- Pivot between the upright of a support arm and the bracket on top of it. The axle stays fixed in the bracket while the upright's two plates rock on it.
- Bracket: 14 mm thick, bore 12 mm; the axle is pushed in from one side.
- Plates: 5 mm thick, one on each side, inner faces 17 mm from the bracket's middle.
- Each plate has a dry flanged bush: bore 8 mm, outside 10 mm, 5.5 mm long, with a 15 x 1 mm flange on the inner face.
- The plates must be held on, run freely and come off for service.
- Room: from 11.5 to 16.5 mm either side of the middle, moving plates come within 8 mm of the axis.
- Load: 1.9 kN at proof load, half on each plate.
- −10 to +50 °C, dust; 120 a year.

Dry bushes want a hard, smooth journal that doesn't rust, so the axle is turned from quenched and tempered stainless 420.

The middle is 12.03 mm in diameter over 14 mm, a press fit in the bracket. On one side a 14 mm collar stops the axle against the bracket's face. On the other side the shaft is 11 mm, so that it passes through the bore. Both stay inside the 8 mm radius that is free.

These two steps end 15.9 mm from the middle and leave each bush flange 0.1 mm of play. The journals are 7.975 mm in diameter. At the bracket's face the 11 mm side sees 950 N x 11.75 mm / 131 mm³ = 85 MPa.

Each end is tapped M5 for a button-head screw. Its 9.5 mm head is smaller than the bush's 10 mm seat in the plate, so alone it holds the plate only through the bush's press fit. So a 5.3 x 15 x 1.2 mm washer goes under each head: it reaches 2.5 mm past the seat all round and keeps the plate on. Through it an M5 x 10 screw still enters the axle by 8.8 mm. The axle stands 0.2 mm proud of the plates, so the screw tightens the washer on steel and the plate stays free.

The part in build123d (millimetres):

```python
"""Head axle."""

import math
from build123d import *

BRACKET_T = 14
PLATE_T = 5
OUTER_Z = 17
BUSH = (8, 10, 15, 1, 5.5)  # bore, outside, flange, its thickness, length
AXLE_D, AXLE_STEP, AXLE_COLLAR, AXLE_FLAT = 12, 11, 14, 6.2
ON_FLOOR = (Align.CENTER, Align.CENTER, Align.MIN)
HANGING = (Align.CENTER, Align.CENTER, Align.MAX)
PITCH = {3: 0.5, 4: 0.7, 5: 0.8, 6: 1}
PRESS = 0.03
JOURNAL_FIT = 0.025  # comes off a shaft that runs in an ISO 3547 bush (f7)
UP = Rot(-90, 0, 0)
FLIP = Rot(180, 0, 0)


def outline(corners):
    """A face through corners (x, y, radius)."""
    points = [Vector(*c[:2]) for c in corners]
    ends, edges = [], []
    for k, p in enumerate(points):
        a, b = (points[k - 1] - p).normalized(), (points[(k + 1) % len(points)] - p).normalized()
        r, half = corners[k][2], math.radians(a.get_angle(b)) / 2
        ends.append((p + a * r / math.tan(half), p + (a + b).normalized() * (r / math.sin(half) - r), p + b * r / math.tan(half), r))
    for k, (start, middle, end, r) in enumerate(ends):
        edges.append(Edge.make_line(ends[k - 1][2], start))
        if r:
            edges.append(Edge.make_three_point_arc(start, middle, end))
    face = Face(Wire(edges))
    return face if face.normal_at().Z > 0 else -face


def tap_depths(d, depth):
    """Core diameter, and depth of the drill's full diameter, for a blind thread."""
    return round(d - PITCH[d], 1), depth + 2.5 * PITCH[d]


def blind(d, depth):
    """Cuts a drilled hole with its point, down from the current locations."""
    Cylinder(d / 2, depth, align=HANGING, mode=Mode.SUBTRACT)
    with Locations(Pos(0, 0, -depth) * FLIP):
        Cone(d / 2, 0, d / 2 / math.tan(math.radians(70)), align=ON_FLOOR, mode=Mode.SUBTRACT)


def tapped(d, depth):
    """Cuts a blind tapped hole, down from the current locations."""
    Cylinder(d / 2, depth, align=HANGING, mode=Mode.SUBTRACT)
    blind(*tap_depths(d, depth))


def turned(steps, start, edge=0.3):
    """The half section (radius, z) of a shaft of steps (diameter, length), with a lead-in at each outside edge."""
    points, z = [], start
    for k, (d, length) in enumerate(steps):
        r, before, after = d / 2, steps[k - 1][0] if k else 0, steps[k + 1][0] if k + 1 < len(steps) else 0
        points += [(r - edge, z), (r, z + edge)] if d > before else [(r, z)]
        z += length
        points += [(r, z - edge), (r - edge, z)] if d > after else [(r, z)]
    return points


def shaft(profile):
    """Revolves a half section about Z."""
    revolve(Plane.XZ * outline([(0, profile[0][1], 0), *[(r, z, 0) for r, z in profile], (0, profile[-1][1], 0)]), Axis.Z)


def tapped_shaft(profile, thread, both=True):
    with BuildPart() as piece:
        shaft(profile)
        with Locations([Pos(0, 0, profile[-1][1]), Pos(0, 0, profile[0][1]) * FLIP][:1 + both]):
            tapped(*thread)
    return piece.part


AXLE_HOLE = 6
AXLE_THREAD, AXLE_PLAY = (5, 11.5), 0.1  # a 5.3 x 15 x 1.2 washer under each screw's head keeps the plate on


def axle_profile(inner, screwed=True):
    """inner: where the plates begin. The collar stops the axle on the bracket's face. A screwed one stands just proud of the plates."""
    shoulder, end = inner - BUSH[3] - AXLE_PLAY, inner + PLATE_T + (0.2 if screwed else -0.2)
    journal, step = (BUSH[0] - JOURNAL_FIT, end - shoulder), shoulder - BRACKET_T / 2
    return turned([journal, (AXLE_COLLAR, step), (AXLE_D + PRESS, BRACKET_T), (AXLE_STEP, step), journal], -end)


inner = OUTER_Z
screwed = True
crossed = False

with BuildPart() as axle:
    if screwed:
        add(tapped_shaft(axle_profile(inner), AXLE_THREAD))
    else:
        shaft(axle_profile(inner, screwed))
    if crossed:  # a cross hole and a flat, which this axle does without
        with Locations(UP):
            Hole(AXLE_HOLE / 2)
        with Locations((0, AXLE_FLAT)):
            Box(AXLE_COLLAR, AXLE_COLLAR, 2 * inner, align=(Align.CENTER, Align.MIN, Align.CENTER), mode=Mode.SUBTRACT)

result = axle.part
```
